- Covers and spreads the light of the right headlamp of a small drone, and is the only thing that holds its LED.
- Opening in the corner of the nose: 8.1 mm high, 12.0 long at the bottom and 8.0 at the top. The front edge slants and the rear one is upright.
- The lens stands on the lower shell's edge and is glued there. The upper shell then comes down over it.
- The surrounding skin leans out toward the top, by 1.4 mm at the front corner and 0.6 at the rear. Behind the rear edge it has done so 3.5 mm up, and is upright from there.
- Lamp axis: square to the corner face's lower edge and level, 5.5 mm from the rear edge and 3.8 above the lower one.
- LED: clear, 3.0 mm in diameter, 5.2 long with its flange, which is 3.8 across and 1.0 thick. It goes in from behind.
- It should glow evenly, with no bright point. It gets bumped in landings.
- 300,000 a year.

The lens has to pass light, spread it and take bumps, so it is moulded in milky, light-diffusing polycarbonate. Its skin is 1.1 mm thick and follows the lean of the nose, so it sits flush in the opening, except at the rear edge, where it lies up to 0.4 mm deep.

At each end there is a gap of 0.1 mm, which at the rear widens to about 0.35 where the two shells meet, as their edges have draft. The lens is 7.95 mm high, as at the opening's full 8.1 the glue under it would hold the shells apart. The 0.15 mm left over takes up the glue and the moulding tolerance.

Over the LED the skin runs on plain. A dome of 5.2 mm there, with the LED's tip 1.2 mm behind its face, would let nearly all the light out through 21 of the lens's 78 mm², as a bright point. So the LED's tip lies 7 mm behind the skin, where its light spreads over the whole lens. A white cup, glued to the lens's back, holds it there, so the lens still carries the LED alone.

Two things are asked of the lead engineer for this:

- The cup, a new piece in white ABS with walls of 0.8 mm. Its mouth follows the lens's edge, 0.3 mm inside it, and is notched round the gate's lug. Over 7 mm it narrows to a tube, 4.2 mm long with a bore of 3.06, that takes the LED from behind with a thin film of glue. The tube ends on the LED's flange, which sets the depth without a gauge. The cup's front side must be hollowed to clear the nose screw's posts and the grille's fork between them by 0.3 mm. That screw's axis stands 5.4 mm in front of the lamp's, and 5.3 mm in from the corner face's lower edge. The upper post is 3.5 mm across.
- A diffused LED of the same size in place of the clear one, whose narrow beam would still show as a bright point.

How even the glow then is must be seen on a sample.

A small raised bar lies near the lower edge. The lit face would show a gate mark, so a lug of 1.5 × 2.6 mm stands behind the rear edge and takes the gate out of sight.

The model, in FreeCAD, is of the lens alone, without the cup.

```python
"""Right lamp lens: the left one, mirrored.

Origin on the lamp's axis, in the upright plane through the corner face's lower edge; x to the front, y up, z outward.
"""

import math

import FreeCAD as App
import Part
from FreeCAD import Vector

PLATE = 1.1
EASE = 0.7  # how softly the corners of an outline are rounded
LAMP_GAP = 0.15  # what the lens is lower than its opening, for the glue under it and for tolerance
CHIN = 37.5
BROW = 45.6
RIM = [(0, -61), (15.9, -59.3), (24.4, -47.7), (26, -39.3), (28.6, -26), (29.2, -11.2), (20.1, -2.4), (20.1, 22)]
CHIN_LINE = [(0, -58.4), (16.1, -56.9), (24, -47.2), (25.8, -39.1), (28.4, -26), (29.1, -11.3), (20, -2.5), (20, 22)]
LAMP_FROM, LAMP_TO, LAMP_SLANT = 1.0, 12.8, 4.0  # along the corner facet
LAMP_AT, LAMP_Z, LAMP_STRIP = 7.4, 41.3, (-2.4, -3.5, 3.2, -2.7)  # the strip is a raised bar near the lower edge
LAMP_LUG = (1.5, 2.6, -2.6)  # behind the lens's rear edge, for the gate: length, width and how far in


def slope(degrees):
    return math.tan(math.radians(degrees))


def both(half):
    """A whole outline from its left half."""
    return half + [(-x, y) for x, y in reversed(half) if x]


def oblong(x0, y0, x1, y1):
    return [(x0, y0), (x1, y0), (x1, y1), (x0, y1)]


def inset(points, by):
    """The outline with every side moved inward."""
    hand = math.copysign(1, sum(a[0] * b[1] - b[0] * a[1] for a, b in zip(points, points[1:] + points[:1])))
    moved = []
    for before, p, after in zip(points[-1:] + points[:-1], points, points[1:] + points[:1]):
        m, n = (Vector(a[1] - b[1], b[0] - a[0], 0).normalize() * hand for a, b in ((before, p), (p, after)))
        step = (m + n) * (by / (1 + m.dot(n)))
        moved.append((p[0] + step.x, p[1] + step.y))
    return moved


def level(points, z):
    return [Vector(x, y, z) for x, y in points]


def loop(points, ease):
    """A closed wire through points in space; ease rounds the corners."""
    edges, ends = [], []
    for before, p, after in zip(points[-1:] + points[:-1], points, points[1:] + points[:1]):
        a, b = before - p, after - p
        along_a, along_b = Vector(a).normalize(), Vector(b).normalize()
        back = ease / max((along_a + along_b).Length / 2, 0.15)
        ends.append((p + along_a * min(back, 0.4 * a.Length), p, p + along_b * min(back, 0.4 * b.Length)))
    for corner, following in zip(ends, ends[1:] + ends[:1]):
        curve = Part.BezierCurve()
        curve.setPoles(list(corner))
        edges += [curve.toShape(), Part.makeLine(corner[2], following[0])]
    return Part.Wire(edges)


def lamp_plane():
    """The left corner facet of the nose: x along it to the rear, y up from the floor, z outward."""
    a, b = level(CHIN_LINE[1:3], 0)
    along, up = b - a, Vector(0, 0, 1)
    return App.Placement(a, App.Rotation(along, up, along.cross(up), "XYZ"))


def nose_band(wall=0.0):
    """The nose between chin and brow."""
    reach = 0.5 if wall else 0.0
    rows = [(CHIN - reach, CHIN_LINE), (BROW + reach, RIM)]
    return Part.makeLoft([loop(level(inset(both(half), wall + 0.1), z), EASE) for z, half in rows], True, True)


def lamp_outline():
    return [(LAMP_FROM, CHIN), (LAMP_TO, CHIN), (LAMP_TO, BROW), (LAMP_FROM + LAMP_SLANT, BROW)]


def lamp_frame():
    """The left lamp's own frame: origin on its axis, z outward."""
    return lamp_plane() * App.Placement(Vector(LAMP_AT, LAMP_Z, 0), App.Rotation())


def make_left_lamp_lens():
    to_lamp = lamp_frame().inverse().toMatrix()
    lens = nose_band().transformed(to_lamp).cut(nose_band(PLATE).transformed(to_lamp))

    corners = level([(x - LAMP_AT, y - LAMP_Z) for x, y in lamp_outline()], -4)
    outline = Part.Face(Part.makePolygon(corners + corners[:1]))
    lens = lens.common(outline.extrude(Vector(0, 0, 8)))
    top = BROW - LAMP_GAP - LAMP_Z
    lens = lens.cut(Part.makeBox(20, 10 - top, 8, Vector(-10, top, -4)))

    bar = oblong(*LAMP_STRIP)
    z0, z1 = -0.4, 0.6
    strip = Part.makeLoft(
        [loop(level(bar, z0), 0.2), loop(level(inset(bar, (z1 - z0) * slope(5)), z1), 0.2)], True, True
    )

    end, (long, wide, deep) = LAMP_TO - LAMP_AT, LAMP_LUG
    lug = Part.makeBox(long, wide, -PLATE / 2 - deep, Vector(end - long, -wide / 2, deep))
    return lens.fuse(strip).fuse(lug).removeSplitter()


result = make_left_lamp_lens().mirror(Vector(0, 0, 0), Vector(1, 0, 0))
Part.show(result)
```
